In a strip-fed stamping die, one short guide keeps the left edge of a 64 mm wide brass strip in line. The strip's edge runs 32 mm left of the die's centre line; it slides 12.5 mm at each stroke, up to 400 times a minute, with its top face up to 4.6 mm above the die plate, and needs about 0.2 mm of side play. The guide is carried by the hardened die plate, 25 mm thick on a flat backing, and must not be drawn upwards. A plate descends over it to 0.6 mm above the die, with a pocket 7 mm deep, from 31.5 to 43.5 mm left of the centre line and 30 mm along the feed. Twenty are needed a year.

The strip rubs here at every stroke, so the guide is O1, hardened and ground on its flanks. It is an upright block of 8 x 24 mm, one section from top to bottom, which a toolroom can saw, mill and grind without special tooling.

It is 31 mm high: 25 mm stands in the die plate and 6 mm above it. That is 1.4 mm over the lifted strip. When the upper plate is down, the top reaches 5.4 mm into the 7 mm pocket.

A heel at the foot, 4 mm wide, 1.5 mm out and 5 mm high, sits in a recess in the die plate's underside, while the backing holds it from below. No screw is needed. The upright corners are rounded to 0.5 mm, so that an arriving strip has no sharp corner to catch. The two top edges at the ends are rounded to 1 mm, but this starts 5 mm above the die plate, 0.4 mm over the lifted strip, and does not guide it.

The part in OpenSCAD (millimetres):

```openscad
// Short guide: x across the strip, y along the feed, z up.
// The origin is the middle of its foot, level with the die plate's underside
// and 36.2 mm left of the die's centre line; the strip runs on the +x side.

$fn = 96;

DIE_T = 25;
CORNER = 0.5;
NOSE = 1;
HEEL_W = 4;
HEEL_OUT = 1.5;
HEAD_H = 5;
SHORT_GUIDE = [8, 24];
GUIDE_H = 6;
eps = 0.01;

module block(size, height, radius = CORNER) {
    linear_extrude(height)
        offset(r = radius) offset(delta = -radius)
            square(size, center = true);
}

function heel_width(width) = min(HEEL_W, width - 2 * CORNER);

// Side profile with its two top corners rounded
module nose_profile(l, height) {
    hull() {
        translate([-l / 2, 0])
            square([l, height - NOSE]);
        for (side = [-1, 1])
            translate([side * (l / 2 - NOSE), height - NOSE])
                circle(NOSE);
    }
}

// An upright block with a heel on its near side and two rounded edges on its top.
module heeled_block(size, height, heel_z, heel_h = HEAD_H) {
    w = size[0];
    l = size[1];
    intersection() {
        block(size, height);
        translate([-w, 0, 0])
            rotate([90, 0, 90])
                linear_extrude(2 * w)
                    nose_profile(l, height);
    }
    translate([-heel_width(w) / 2, -l / 2 - HEEL_OUT, heel_z])
        cube([heel_width(w), HEEL_OUT + eps, heel_h]);
}

heeled_block(SHORT_GUIDE, DIE_T + GUIDE_H, 0);
```
